An optical encoder reads a glass disc at the end of a motor's shaft. This part carries the disc and a small ring magnet. Heights are from the shaft's shoulder.

- The shaft ends in a stub, 9.98 mm across and 8.5 mm long, above a 15 mm shoulder. It has an M4 thread in its end.
- The disc is 42 mm across and 1 mm thick, with a 16 mm bore. It is glued on, with 0.03 mm of elastic glue under it, which takes up the hub's growth with heat. Its underside must lie at 6.35 mm. It is shifted by up to 0.1 mm to centre its track before the glue sets. The track's middle lies at 16.7 mm radius.
- The magnet, 12 x 8 x 3 mm and magnetised across, is glued on with its underside at 11.5 mm. Its field must reach a sensor beside it.
- A fixed board with an 18 mm hole lies from 10 to 11.6 mm.
- 3,000 rpm, up to 90 °C. 10,000 a year.

Everything here is round and shares one axis, so the hub is turned from bar. It is aluminium 6061-T6 because steel would draw in the magnet's field.

The 10 mm bore is 9.5 mm deep, 1 mm more than the stub, so the hub always seats on the shaft's shoulder. One M4 screw through a 4.5 mm hole clamps it there. The screw is A2 stainless, which is hardly magnetic, because it passes through the magnet. Friction holds the angle, since only a light disc and a magnet hang on it.

A 26 mm flange carries the disc. Its face lies at 6.32 mm, which with the glue brings the disc to 6.35, and its rim stays 3.7 mm inside the track's middle. The nose above is 15.8 mm across. This gives the 0.1 mm needed for centring, and heating by 70 K takes only about 0.01 mm of it a side. The nose also clears the board's hole by 1.1 mm.

At 11.5 mm the hub steps down to 7.85 mm for the magnet, and it ends at 14.5, level with the magnet's top.

The model, in OpenSCAD:

```openscad
/* Encoder hub. Clamped against the shaft's shoulder by its screw, at any angle: its phase to the magnets of the motor's rotor is measured on the finished motor and stored on the board. */

$fn = 96;

CLEARANCE = 4.5;  // M4
LEAD_IN = 0.5;
ENCODER_AT = 136.5;
GLUE_LINE = 0.03;
CARRIER = 12.5;
ENCODER_HUB_AT = 139;
ENCODER_HUB = 14.5;
ENCODER_HUB_D = 16;
STUB_D = 10;
CODE_DISC = 1;
CENTRING_PLAY = 0.2;
HEAD = [5, 5, 0.9];
HEAD_GAP = 1.75;
TURN_MAGNET = [8, 12, 3];  // for counting whole turns
TURN_MAGNET_PLAY = 0.15;
ENCODER_BOARD_AT = ENCODER_AT + CARRIER;
HUB_FLANGE_D = 26;
HUB_BORE_DEPTH = 9.5;
HUB_FLANGE = ENCODER_BOARD_AT - HEAD[2] - HEAD_GAP - CODE_DISC - GLUE_LINE - ENCODER_HUB_AT;

HUB_NOSE_R = (ENCODER_HUB_D - CENTRING_PLAY) / 2;
HUB_TIP_R = (TURN_MAGNET[0] - TURN_MAGNET_PLAY) / 2;
TURN_MAGNET_SEAT = ENCODER_HUB - TURN_MAGNET[2];

ENCODER_HUB_CONTOUR = [
    [HUB_TIP_R - 0.3, ENCODER_HUB],
    [HUB_TIP_R, ENCODER_HUB - 0.3],
    [HUB_TIP_R, TURN_MAGNET_SEAT],
    [HUB_NOSE_R - LEAD_IN, TURN_MAGNET_SEAT],
    [HUB_NOSE_R, TURN_MAGNET_SEAT - LEAD_IN],
    [HUB_NOSE_R, HUB_FLANGE],
    [HUB_FLANGE_D / 2 - 0.3, HUB_FLANGE],
    [HUB_FLANGE_D / 2, HUB_FLANGE - 0.3],
    [HUB_FLANGE_D / 2, 0.3],
    [HUB_FLANGE_D / 2 - 0.3, 0]
];
ENCODER_HUB_BORE = [
    [STUB_D / 2 + 0.3, 0],
    [STUB_D / 2, 0.3],
    [STUB_D / 2, HUB_BORE_DEPTH]
];

module hub() {
    rotate_extrude()
        polygon(concat(
            ENCODER_HUB_CONTOUR,
            ENCODER_HUB_BORE,
            [[CLEARANCE / 2, HUB_BORE_DEPTH], [CLEARANCE / 2, ENCODER_HUB]]
        ));
}

hub();
```
